The front end of a low indoor robot needs a smooth painted skin, 400 times a year. Heights count from the floor and lengths forward from the robot's centre. The skin meets side panels 390 mm ahead, where the body is 870 mm wide, and runs from a floor plate at 33 mm up to a rim at 239 mm. The panels have a bevel 18 mm high and 12 mm deep under the rim, which should carry on round the front. A laser scanner's head, 36 mm across with its axis 571 mm ahead, must see level through 180° at a height of 112 mm. The scanner's body, 50 mm wide and from 57 to 90 mm up, stands close behind the skin and needs vents in front of it. A contact strip, 661 mm wide at the bottom and 631 mm at its top edge 54 mm up, has its face 596 mm ahead and must be touched first. A separate control panel, 380 mm wide, fills the middle from 144 mm to the rim. It sees only light knocks. Two steel stays glued behind the skin's front and two brackets glued inside its sides are screwed to the floor plate and hold it.

For a part this wide at 400 a year, a thermoforming tool costs far less than an injection mould. The sheet thins as it is drawn 200 mm deep. With the tool's waste sides, above and below the skin, sloped at 45°, 0.53 m² of sheet becomes 0.82 m², so 5 mm ABS leaves a wall of 3.2 mm on average, near the 3 mm drawn. I form that, trim it on a router and paint it. The groove and the corners can come out thinner, and must be measured on the first shell.

The face lies 590 mm ahead, so the strip stands 6 mm proud. The sides lean in by 3° toward the nose, which lets the shell leave its tool lengthwise.

The scanner's view shapes the front. A groove 20 mm deep runs right across and fades out in the R100 corners. Its back lies 570 mm ahead, just behind the scanner's axis, so the head, standing in a 50 × 26 mm window, looks along it both ways. The groove narrows from 28 to 22 mm, again for release, and has a 6 mm lip and 3 mm root, round enough for hot sheet.

The router cuts the strip's notch with about 1 mm of room and the panel's opening with 0.4 mm a side, and drills sixteen 3.2 mm holes.

CAD program (build123d, mm):

```python
"""Front shell.  z counts up from the floor, y from the robot's centre; the front is at -y."""

import functools
import math
from build123d import *

LENGTH, WIDTH, CORNER = 1180, 870, 100
NOSE = -LENGTH / 2
FLOOR = 33
RIM, BEVEL_H, BEVEL_IN = 239, 18, 12
SEAM, SEAM_GAP = 390, 1
SHELL_T, CREASE_R = 3, 8
SHELL_DRAFT = 3  # the shells' sides lean in to leave the forming tool
GROOVE_Z, GROOVE_MOUTH, GROOVE_BACK, GROOVE_DEPTH = 112, 28, 22, 20
GROOVE_LIP, GROOVE_ROOT = 6, 3  # round enough for the hot sheet
NOTCH_HALF, NOTCH_TOP, NOTCH_SLANT = 316, 55, 16
SCAN_WINDOW, SCAN_WINDOW_Z = (50, 26, 3.5), 108
VENT_D, VENTS = 3.2, [(x, z) for x in (-9, -3, 3, 9) for z in (68, 74, 80, 86)]
PANEL_W, PANEL_BOTTOM, PANEL_CORNER, PANEL_GAP = 380, 144, 20, 0.4


def window(x0, y0, x1, y1, radius, mode=Mode.SUBTRACT):
    with Locations(((x0 + x1) / 2, (y0 + y1) / 2)):
        RectangleRounded(x1 - x0, y1 - y0, radius, mode=mode)


def brick(x0, y0, z0, x1, y1, z1, mode=Mode.ADD):
    with Locations(((x0 + x1) / 2, (y0 + y1) / 2, (z0 + z1) / 2)):
        Box(abs(x1 - x0), abs(y1 - y0), abs(z1 - z0), mode=mode)


def top_at(z):
    return Plane.XY.offset(z)


def half_width(y, inset):
    """Of the body at y: the end shells narrow by their draft."""
    return WIDTH / 2 - inset - (abs(y) - SEAM) * math.tan(math.radians(SHELL_DRAFT))


def crease_z(inset):
    return RIM - BEVEL_H - inset * math.tan(math.atan2(BEVEL_IN, BEVEL_H) / 2)


def bevel_y(z, inset):
    """Of the front bevel at height z, inset from its outer face."""
    return NOSE + inset + (z - crease_z(inset)) * BEVEL_IN / BEVEL_H


@functools.cache
def shell_form(inset, over):
    """The solid body of an end shell, inset from its outer face, and running over its edges."""
    crease, top, bottom = crease_z(inset), RIM + over, FLOOR - over
    nose, back = NOSE + inset, -SEAM + 40
    wide = WIDTH - 2 * inset - half_width(-SEAM - 40, inset)
    lean = (GROOVE_MOUTH - GROOVE_BACK) / 2 / GROOVE_DEPTH
    flank = lambda depth: GROOVE_MOUTH / 2 - lean * depth + inset * math.hypot(1, lean)
    with BuildPart() as form:
        with BuildSketch(top_at(bottom)) as plan:
            Polygon((-half_width(nose, inset), nose), (half_width(nose, inset), nose), (wide, back), (-wide, back), align=None)
            fillet(plan.vertices().group_by(Axis.Y)[0], CORNER - inset)
        extrude(amount=top - bottom)
        lid = form.faces().sort_by(Axis.Z)[-1]
        chamfer([e for e in lid.edges() if e.center().Y < back - 1], bevel_y(top, inset) - nose, top - crease, reference=lid)
        fillet([e for e in form.edges() if abs(e.center().Z - crease) < 0.01 and e.center().Y < back - 1], CREASE_R - inset)
        with BuildSketch(Plane.YZ.shift_origin((0, NOSE, GROOVE_Z))) as groove:
            depth = GROOVE_DEPTH + inset
            Polygon((-5, -flank(-5)), (depth, -flank(depth)), (depth, flank(depth)), (-5, flank(-5)), align=None)
            fillet(groove.vertices().group_by(Axis.X)[-1], GROOVE_ROOT + inset)
        before = form.part
        cutter = extrude(amount=WIDTH, both=True, mode=Mode.SUBTRACT)
        fillet(new_edges(before, cutter, combined=form.part), GROOVE_LIP - inset)
    return form.part


def bumper_outline(gap):
    half = [(NOTCH_HALF + NOTCH_SLANT - gap * 1.5, FLOOR), (NOTCH_HALF - gap / 2, NOTCH_TOP - gap)]
    return [*half, *((-x, z) for x, z in half[::-1])]


def panel_outline(grow):
    half, bottom = PANEL_W / 2 + grow, PANEL_BOTTOM - grow
    with BuildSketch(Plane.XZ) as outline:
        window(-half, bottom, half, RIM + 2 * PANEL_CORNER, PANEL_CORNER + grow, Mode.ADD)
    return outline.sketch


@functools.cache
def end_shell():
    with BuildPart() as shell:
        add(shell_form(0, 2))
        add(shell_form(SHELL_T, 5), mode=Mode.SUBTRACT)
        brick(-WIDTH, NOSE - 1, FLOOR, WIDTH, -SEAM - SEAM_GAP / 2, RIM, Mode.INTERSECT)
        with BuildSketch(Plane.XZ):
            Polygon(*bumper_outline(0), align=None)
        extrude(amount=LENGTH, mode=Mode.SUBTRACT)
    return shell.part


with BuildPart() as shell:
    add(end_shell())
    extrude(panel_outline(PANEL_GAP), amount=LENGTH, mode=Mode.SUBTRACT)
    with BuildSketch(Plane.XZ):
        with Locations((0, SCAN_WINDOW_Z)):
            RectangleRounded(*SCAN_WINDOW)
        with Locations(*VENTS):
            Circle(VENT_D / 2)
    extrude(amount=LENGTH, mode=Mode.SUBTRACT)

result = shell.part
```
